- The hard face by which a crank pin pushes a cam slide to close a switch deck. One per slide, two slides per switch, 16,000 a year.
- The slide is a tough steel plate, 3 mm thick, with at least 14 mm of metal behind this face.
- The pin is hardened and 8 mm across. During closing its centre moves 10.8 mm in a straight line along the face. Just past the last touch the track curves away round the pin.
- A second slide runs 0.2 mm from one side of the plate, and fixed parts stand 0.1 to 0.4 mm from the other.
- Worst push, a carrier jammed at the start of its stroke and hauled by hand: 45 N m / 30.7 mm = 1.47 kN. Blows come with each closing.
- Lightly greased, indoors.

A jammed carrier puts 1,470 N on a contact line 3 mm long, 490 N per mm, and the pin also strikes here at every closing. The slide is tough rather than hard, so the face is a small separate piece, hardened to about 50 HRC.

It is a dovetail 5 mm deep. The width between the flanks grows from 15.1 mm at the face to 17.6 mm at the back, measured to sharp corners, so it cannot come out into the pin's track, and the pin's push only presses its back against the slide. The width includes 0.09 mm for a press fit. The back corners have a radius of 2 mm, which leaves the piece 16.5 mm across at its widest.

The face covers the pin's 10.8 mm path with about 3 mm to spare at the first touch and 1 mm at the last, where the track turns away. The thickness is the slide's own 3 mm, because another slide passes 0.2 mm away.

The outline is constant through the thickness, which suits pressing and sintering. Only the flanks need grinding, for the fit.

CAD program (CadQuery, mm):

```python
"""Striker. The hard face of the track that takes the crank pin's closing blow."""

import cadquery as cq

STRIKER_FACE = 15
STRIKER_DEEP = 5
STRIKER_TAPER = 1 / 4
STRIKER_PRESS = 0.09
SLIDE_THICK = 3


def striker_plan(face, ahead=0, corner=2):
    """A dovetail. The notch in the slide, not drawn here, runs on past the face (ahead) and has tighter corners (corner), so that only the flanks and the back bear."""
    front = face / 2 - ahead * STRIKER_TAPER
    back = face / 2 + STRIKER_DEEP * STRIKER_TAPER
    return (
        cq.Sketch()
        .polygon([(-ahead, front), (-ahead, -front), (STRIKER_DEEP, -back), (STRIKER_DEEP, back), (-ahead, front)])
        .vertices(">X")
        .fillet(corner)
        .reset()
    )


striker = cq.Workplane("XY").placeSketch(striker_plan(STRIKER_FACE + STRIKER_PRESS)).extrude(SLIDE_THICK)

result = striker
```
